- Winds the strap that lifts a prosthetic forearm, and stops the elbow at 15°.
- Datum: shaft axis and strap's mid-plane. x points to the wrist, y up, z to the gear.
- Shaft: drawn 7 mm hexagon bar. Neighbours on it touch at z +7.5 and -15.5.
- Strap: 12 x 0.6 mm, pulls 690 N, always one way. It arrives at the bottom and winds up 72 mm in one layer; 2.22 turns of this piece per elbow turn, the strap's middle lying at 31.7 mm there.
- Strap's end: a loop 5.2 mm across on a 4 x 16 mm pin. At the stop the pin stands 51° below x.
- Stop: a 5 mm rubber buffer faces +x at x -6, y -11.2, z -11.5. A metal post stands 1.5 mm behind it, y -17.8 to -8, z -15.2 to -7.8. They catch a falling forearm.
- Room: 15.2 mm radius below z -6.1.
- 300 a year.

The ratio sets the size: 31.7/2.22 puts the strap's middle at 14.3 mm, so the track is 28 mm across. Winding 72 mm turns it 288°. With the 35° already wrapped at the stop, the strap stays in one layer.

It is turned from 7075-T6. Flanges 30 mm across and 12.8 mm apart guide the strap and stay inside the 15.2 mm limit.

The loop lies in a milled pocket whose floor is 8.7 mm from the axis. Its pin sits at 11.6 mm, pressed through both flanges, so the loop stands only 0.2 mm above the track. The loop turns on its pin until the pull runs through the pin's middle, so over the pocket's bare edge the strap would bend about 45°, and a sharp edge there can cut the strap that holds the forearm up. A round on that edge alone would not do: the cutter's 1.5 mm corners stand up to 0.5 mm out under the strap's sides. So a flat at 45° is milled from flange to flange, down into the pocket. Its edge on the track is straight, rounded to 1 mm and polished; the strap bends about 40° over it and clears the pocket's own edge.

A hub 12 mm across carries the stop lug down to z -15.5. The lug reaches 14.7 mm and has a flat face 6 mm from the axis, which meets the buffer squarely and then the post.

The broached hexagon is 7.12 mm, so drawn bar slides in. The strap's one-way pull takes up the play.

CAD program (CadQuery, mm):

```python
"""Drum, drawn with its pin on x; at the stop the pin stands 51 degrees below the brief's x. The strap's eye lies sunk in a pocket, on a pin through both flanges.
The lug is the elbow's extension stop: at 15 degrees it meets the buffer, and 3 degrees on the metal post, so that the strap catches the forearm.
The arm's controller lets the forearm swing freely only while it carries no load."""

import math
import cadquery as cq


def polar(r, angle, centre=(0, 0)):
    return centre[0] + r * math.cos(math.radians(angle)), centre[1] + r * math.sin(math.radians(angle))


PRESS = 0.02
FLEXION, FLEXION_RANGE = 65, (15, 145)
TRACK_R = 31.4
STRAP_W = 12
STRAP_T = 0.6
HEX = 7
DRUM_D = 28
DRUM_FLANGE = 30
DRUM_W = 15
HEX_BORE = HEX + 0.12      # takes the bar as it is drawn; the strap always pulls one way, and takes the play up
EYE_R, EYE_ANGLE, EYE_PIN, EYE_POCKET = 11.6, 60, (4, 16), (7, 8.7)      # the strap's eye on the drum; its pocket's width, and the radius of the floor
EYE_FLAT, EYE_ROUND = (9, -1.8), 1      # the inner end of the 45 degree flat that leads the strap into the pocket; the round on its outer edge, which is polished
STRAP_RATIO = (TRACK_R + STRAP_T / 2) / (DRUM_D / 2 + STRAP_T / 2)
LUG_HUB, LUG_R, LUG_BACK, LUG_END = 6, 14.7, 8, -15.5      # the drum's stop lug: the radii of its hub and its tip, the angle of its back, and its end along the shaft

DRUM_INSIDE = STRAP_W / 2 + 0.4
LUG_TURN = STRAP_RATIO * (FLEXION - FLEXION_RANGE[0]) - EYE_ANGLE      # from the lug's place at the stop to its place on the drum

# half section (radius, z); the flanges' outer edges are chamfered
c = 0.2
r, flange, end = DRUM_D / 2, DRUM_FLANGE / 2, DRUM_W / 2
drum = (
    cq.Workplane("XZ")
    .polyline([
        (0, -end), (flange - c, -end), (flange, -end + c), (flange, -DRUM_INSIDE - c), (flange - c, -DRUM_INSIDE),
        (r, -DRUM_INSIDE), (r, DRUM_INSIDE),
        (flange - c, DRUM_INSIDE), (flange, DRUM_INSIDE + c), (flange, end - c), (flange - c, end), (0, end),
    ])
    .close()
    .revolve(360, (0, 0, 0), (0, 1, 0))
)

# the flat, from flange to flange, so that the strap bends over a straight edge
flat = (
    cq.Workplane("XY", origin=(0, 0, -DRUM_INSIDE))
    .polyline([EYE_FLAT, (EYE_FLAT[0] + 7, EYE_FLAT[1] - 7), (EYE_FLAT[0] + 7, EYE_FLAT[1])])
    .close()
    .extrude(2 * DRUM_INSIDE)
)
drum = drum.cut(flat).edges("|Z").edges("<Y").fillet(EYE_ROUND)

tip, back = (-LUG_HUB, -math.sqrt(LUG_R ** 2 - LUG_HUB ** 2)), polar(LUG_R, LUG_BACK - 90)
lug = (
    cq.Workplane("XY", origin=(0, 0, LUG_END))
    .moveTo(-LUG_HUB, 0)
    .lineTo(*tip)
    .lineTo(*back)
    .lineTo(*polar(LUG_HUB, LUG_BACK - 90 + math.degrees(math.acos(LUG_HUB / LUG_R))))
    .threePointArc((0, LUG_HUB), (-LUG_HUB, 0))
    .close()
    .extrude(-DRUM_W / 2 - LUG_END)
    .rotate((0, 0, 0), (0, 0, 1), LUG_TURN)
)

hex_bore = (
    cq.Workplane("XY", origin=(0, 0, LUG_END))
    .polygon(6, HEX_BORE / math.cos(math.pi / 6))
    .extrude(DRUM_W / 2 - LUG_END)
)

pocket = (
    cq.Workplane("YZ", origin=(EYE_POCKET[1], 0, 0))
    .rect(EYE_POCKET[0], 2 * DRUM_INSIDE)
    .extrude(DRUM_D)
    .edges("|X")
    .fillet(1.5)
)

pin_hole = (
    cq.Workplane("XY", origin=(EYE_R, 0, -DRUM_W / 2))
    .circle((EYE_PIN[0] - PRESS) / 2)
    .extrude(DRUM_W)
)

result = drum.union(lug).cut(hex_bore).cut(pocket).cut(pin_hole)
```
